A 132 g toy quadcopter stands on four of these, one under each arm, so we need 400,000 a year. Measure x outward from the aircraft's middle along the arm, and z from the flat belly, which is z = 0. The floor is at z -59.

The belly offers two holes. One is a socket at x 40.5, 6.5 mm across at its inner end and 10 mm deep, with free space beyond its rim. Its mouth is countersunk at 45° to 7.7 mm across. The other is a screw well at x 31.5, about 3.5 mm across at the mouth. That screw must stay reachable once the leg is off.

A lamp shines down at x 91, so stay inside x 88. The feet should stand wide, near x 80, for a steady stance.

Landing at 1 m/s puts 11 N upward on the foot, anywhere on its sole. Floors are hard and sometimes cold. Owners must be able to fit a new one at home without tools.

The foot stands well outboard of its fixing, so a landing tries to lever the leg out of the belly. With 11 N at the sole's outer edge, x 84, the leg tips about its root's edge at x 48. It then pulls on the socket with at least 11 × 36 / 7.5 = 53 N.

I mould it in PP, which bends and recovers. A 6.4 mm hollow peg carries two barbs of 0.55 mm that spring out over the socket's rim. I expect about 12 N to push it in and 60 N to pull it out. That margin is thin and needs a test. The peg's slit lies along the arm, so that a landing bends the prongs edgewise. A short pin in the screw well stops the leg from turning.

The leg is an open channel with 0.9 mm walls and a 1.2 mm crest. Both grow by 60% toward the root, where bending is greatest. It ends in a crescent sole 18 mm wide.

The model, in CadQuery:

```python
"""Leg. Its root lies on z = 0, against the belly."""

import math
import cadquery as cq

SEAM = 74  # height over the floor of the seam between the aircraft's two shells
DRAFT = 0.6
BELLY = -15  # from the seam; the leg itself is drawn from the belly
WELL_D = 3.1
SHELL_SCREWS = ((31.5, 2), (99.6, -5.4))  # x, height of the seat over the seam; the leg covers the inner one
LEG_ROWS = [(0, 32.5, 48, 7.3, 0.45), (-5, 39, 52.3, 7, 0.5), (-11, 45, 57, 6.5, 0.55), (-19, 52.3, 62.5, 5.8, 0.6), (-29, 60, 68.5, 5.3, 0.65),
            (-39, 66.2, 73.2, 4.9, 0.7), (-46, 69.7, 75.9, 4.7, 0.7), (-52, 71.9, 77.8, 4.7, 0.7)]
LEG_H = SEAM + BELLY
LEG_WALL, LEG_CREST_WALL = 0.9, 1.2
HAUNCH, HAUNCH_L = 0.6, 11  # toward the root the walls grow by that share
SOLE, SOLE_HOLLOW, SOLE_LAND = (73, 84.3, 9, 0.9), (73, 79.5, 6.6, 0.75), 1
ROOT_X, ROOT_T = 28, 1.8
LEG_PEG_X, LEG_PEG_D, LEG_PEG_BORE, LEG_SOCKET_D, LEG_SOCKET_H, LEG_PIN_L = 40.5, 6.4, 4, 6.5, 10, 3
LEG_SLIT, LEG_SLIT_L, LEG_PEG_ROOT = 1.6, 10, 0.4  # the slit lies along the arm, so that a landing bends the prongs edgewise
LEG_BARB, LEG_BARB_W, LEG_BARB_RAMP, LEG_HEAD_H = 0.55, 3.4, 0.3, 2.4  # on with about 12 N, off with about 60 N


def peg(at, d, z0, z1, draft=DRAFT):
    """A round boss, d across at z0."""
    end = d - 2 * abs(z1 - z0) * math.tan(math.radians(draft))
    return cq.Solid.makeCone(d / 2, end / 2, abs(z1 - z0), cq.Vector(*at, z0), cq.Vector(0, 0, z1 - z0))


def turned(profile):
    """Revolves a polygon."""
    return cq.Workplane("XZ").polyline(profile).close().revolve(360, (0, 0), (0, 1))


def arch(edge, crest, half_width, full):
    reach = edge + (crest - edge) * 4 / 3
    return (edge, half_width), (reach, full * half_width), (reach, -full * half_width), (edge, -half_width)


def leg_hollow(edge, crest, half_width, full, share=1.0):
    return edge, crest - share * LEG_CREST_WALL, half_width - share * LEG_WALL, full


def haunch(z):
    return 1 + HAUNCH * max(0, 1 + z / HAUNCH_L)


def channel(z, outer, inner):
    """A level cut through the leg: the band between two arches."""
    inside = arch(*inner)[::-1]
    return (
        cq.Workplane("XY", origin=(0, 0, z))
        .bezier(arch(*outer))
        .lineTo(*inside[0])
        .bezier(inside)
        .close()
        .val()
    )


def leg_peg():
    """A slit tube, whose two barbs spring out over the rim of its socket."""
    r, top = LEG_PEG_D / 2, LEG_SOCKET_H + LEG_HEAD_H
    catch = LEG_SOCKET_H - LEG_BARB_RAMP * (LEG_SOCKET_D / 2 - r) / LEG_BARB
    barbs = turned([(0, catch), (r, catch), (r + LEG_BARB, catch + LEG_BARB_RAMP), (r + LEG_BARB, catch + 2 * LEG_BARB_RAMP), (r - 0.2, top), (0, top)])
    barbs = barbs.intersect(cq.Workplane("XY").rect(LEG_BARB_W, 2 * LEG_PEG_D).extrude(top))
    tube = turned([(0, 0), (r + 0.1 + LEG_PEG_ROOT, 0), (r + 0.1, LEG_PEG_ROOT), (r, catch), (r - 0.2, top), (0, top)])
    slit = cq.Workplane("XY", origin=(0, 0, top)).rect(2 * LEG_PEG_D, LEG_SLIT).extrude(-LEG_SLIT_L, taper=DRAFT)
    return barbs.union(tube).cut(cq.Workplane(obj=peg((0, 0), LEG_PEG_BORE, top, 0))).cut(slit)


ankle, *ankle_arch = LEG_ROWS[-1]
shank = cq.Solid.makeLoft([channel(z, row, leg_hollow(*row, haunch(z))) for z, *row in LEG_ROWS])
foot = cq.Solid.makeLoft(
    [channel(ankle, ankle_arch, leg_hollow(*ankle_arch)), channel(SOLE_LAND - LEG_H, SOLE, SOLE_HOLLOW), channel(-LEG_H, SOLE, SOLE_HOLLOW)],
    True,
)

nose = arch(*leg_hollow(*LEG_ROWS[0][1:], share=0.1))
root = cq.Workplane("XY").bezier(nose).threePointArc((ROOT_X, 0), nose[0]).close().extrude(-ROOT_T)

pin = peg((SHELL_SCREWS[0][0], 0), WELL_D + 0.2, 0, LEG_PIN_L, 3)  # clocks the leg in the screw's well

result = (
    cq.Workplane(obj=shank)
    .union(cq.Workplane(obj=foot))
    .union(root)
    .union(leg_peg().translate((LEG_PEG_X, 0, 0)))
    .union(cq.Workplane(obj=pin))
)
```
